- Raises the handlebar and display of a leg trainer by sliding in a column that leans at 59 degrees to the floor.
- Datum: centre of the column's upper mouth, positive up the column, machine at its parked height.
- The column's bore is a flat oval of 71 x 26 mm, with a 0.4 mm liner that must leave 0.1 mm of play a side. Below −460 a coiled cable fills it; the cable also runs up through this piece.
- Travel: 325 mm up and 15 mm down from parked. An M4 stop screw at −20, in the middle of the column's front face, ends the upward travel. Downward, the horizontal head lands on the column.
- A pad at −43 presses on the rounded left edge to lock the height.
- The head, of the same outside section, is welded on; the axes meet at +22.
- Bending at the mouth, fully raised: 97 N m.
- Hands touch it; it's wiped often. 600 a year.

Bore, liner and play leave an outside of 70 x 25 mm. I take flat oval tube with a 2 mm wall in S355; it can't turn in the column, and the cable has room inside.

The lower end is at −440. Fully down it reaches −455 and stays clear of the coiled cable. Fully up, 115 mm is still in the column.

A slot 5 mm wide and 345 mm long in the front face runs over the stop screw. Its lower end stops the stem at 325 mm. The upper end has 1 mm to spare, so the head lands first and the screw isn't hit. With the slot, the section at the mouth has 2.5 cm³, and 97 N m gives 39 MPa.

The top is sawn at 29.5 degrees, half the column's lean, so both tubes of the elbow show the same oval at the weld. A 1 mm chamfer at the lower end keeps it from cutting the liner. Chrome plating gives a hard surface to slide on.

The model, in build123d:

```python
"""Stem tube. z runs up the column, whose upper mouth is at z = 690 (COLUMN_END); the front face is toward -y."""

import math
from build123d import *

STEM = (70, 25, 2)
TUBE_LEAD_IN = 1
STOP_SLOT = 5  # width of the slot that ends the upward travel
LEAN = 59
COLUMN_END = 690
STEM_START = 250
STEM_STOP = 670
ELBOW = 712
STEM_TRAVEL = 325
sin, cos, tan = (lambda a, f=f: f(math.radians(a)) for f in (math.sin, math.cos, math.tan))


def at(origin, z=(0, 0, 1), x=None):
    """A place with its z, and if need be its x, along the given ways."""
    return Plane(origin, x_dir=x, z_dir=z).location


def oval(size, hollow=True, plane=Plane.XY):
    """Section of a flat oval tube."""
    width, height, wall = size
    with BuildSketch(plane) as section:
        SlotOverall(width, height)
        if hollow:
            SlotOverall(width - 2 * wall, height - 2 * wall, mode=Mode.SUBTRACT)
    return section.sketch


def under(size, z, x=0):
    """The place on a flat oval tube's lower or front face."""
    return at((x, -size[1] / 2, z), (0, -1, 0), (0, 0, 1))


def stop_slot(size, screw, first, last, x=0, width=STOP_SLOT):
    """The slot in the lower or front face whose ends meet a screw at first and at last."""
    with BuildSketch(Plane(under(size, (first + last) / 2, x))) as slot:
        SlotOverall(abs(last - first) + screw, width)
    return slot.sketch


MITRE = LEAN / 2
STEM_DROP = round(ELBOW - STEM[1] / 2 * tan(MITRE) - COLUMN_END + 0.3 / tan(LEAN), 1)  # until the head lands on the column's mouth
STEM_SLOT = (STEM_STOP + STEM_DROP + 1, STEM_STOP - STEM_TRAVEL)

with BuildPart() as tube:
    extrude(oval(STEM, plane=Plane.XY.offset(STEM_START)), ELBOW - STEM_START + STEM[1])
    chamfer(tube.faces().sort_by(Axis.Z)[0].outer_wire().edges(), TUBE_LEAD_IN)
    split(bisect_by=Plane((0, 0, ELBOW), z_dir=(0, sin(MITRE), -cos(MITRE))))
    extrude(stop_slot(STEM, 4, *STEM_SLOT), -5, mode=Mode.SUBTRACT)

result = tube.part
```
